A hatch frame, 274 x 372 mm with 55 mm corners, must seal on the plastic deck of a survey boat to IP67, which means 1 m of water or 10 kPa. The deck's opening is 218 x 308 mm with 30 mm corners. From its centre, twenty M4 insert heads stand at (±124, ±12), (±124, ±82), (±118, ±152), (±66, ±171) and (±12, ±171) mm. Each head is 10 mm across and 2 mm high, and the frame comes to rest on them. Under the deck's cut edge, the inserts clamp 2 mm aluminium plates, at least 23 mm wide, that stiffen it. The small screws can't press hard, and the moulded deck is slightly wavy. Design the seal between frame and deck, for sun, rain and silt, at 150 a year.

Solid rubber would need more force than M4 screws in a plastic deck should give, and it wouldn't follow the waves. I take closed-cell EPDM sponge, 3 mm thick. The heads stop the frame at 2 mm, so beside them the sponge is squeezed by a third however hard the screws are turned. It then presses with about 80 kPa, eight times the water's 10 kPa. Midway between screws 70 mm apart, this bows frame and deck apart by about 0.2 mm, even with the plates under the deck. The sponge stays squeezed by 27% there, and presses with about 60 kPa, still six times the water's.

It is cut from sheet in one piece, as a joint would be the first place to leak. The outline is 266 x 364 mm, 4 mm inside the frame's edge all round, and the window matches the deck's opening.

Holes of 10.5 mm clear the heads. They lie toward the outer edge, so at least 9.7 mm of unbroken sponge runs inside every one. Water that follows a screw still meets that band.

CAD program (CadQuery, mm):

```python
"""Stern gasket."""

import cadquery as cq

SEAT = 1.2
SPONGE, SPONGE_SEAT = 3, 2  # sponge sheet, which small screws can squeeze, and what it is squeezed to
RIVET_NUTS = {3: (5.1, 7, SEAT, 7, 6.5), 4: (6.1, 10, SPONGE_SEAT, 8.5, 7), 6: (9.1, 15, SPONGE_SEAT, 13, 11.5)}
STERN_SIZE = (274, 372)
STERN_R = 55
STERN_CUT = (218, 308)
STERN_CUT_R = 30
SIDES = (-1, 1)  # port, starboard
BACKING_SCREWS = [(124, 12), (124, 82), (118, 152), (66, 171), (12, 171)]  # one in the corner, and 70 apart at most
STERN_SCREWS = [(i * x, j * y) for i in SIDES for j in SIDES for x, y in BACKING_SCREWS]
FLANGE_ROOM = {d: head + 0.5 for d, (_, head, *_) in RIVET_NUTS.items()}
thickness = SPONGE
length = STERN_SIZE[0] - 8
width = STERN_SIZE[1] - 8
r = STERN_R - 4

window = cq.Workplane("XY").rect(*STERN_CUT).extrude(thickness).edges("|Z").fillet(STERN_CUT_R)

result = (
    cq.Workplane("XY")
    .rect(length, width)
    .extrude(thickness)
    .edges("|Z")
    .fillet(r)
    .cut(window)
    .faces(">Z")
    .workplane(origin=(0, 0, 0))
    .pushPoints(STERN_SCREWS)
    .hole(FLANGE_ROOM[4])
)
```
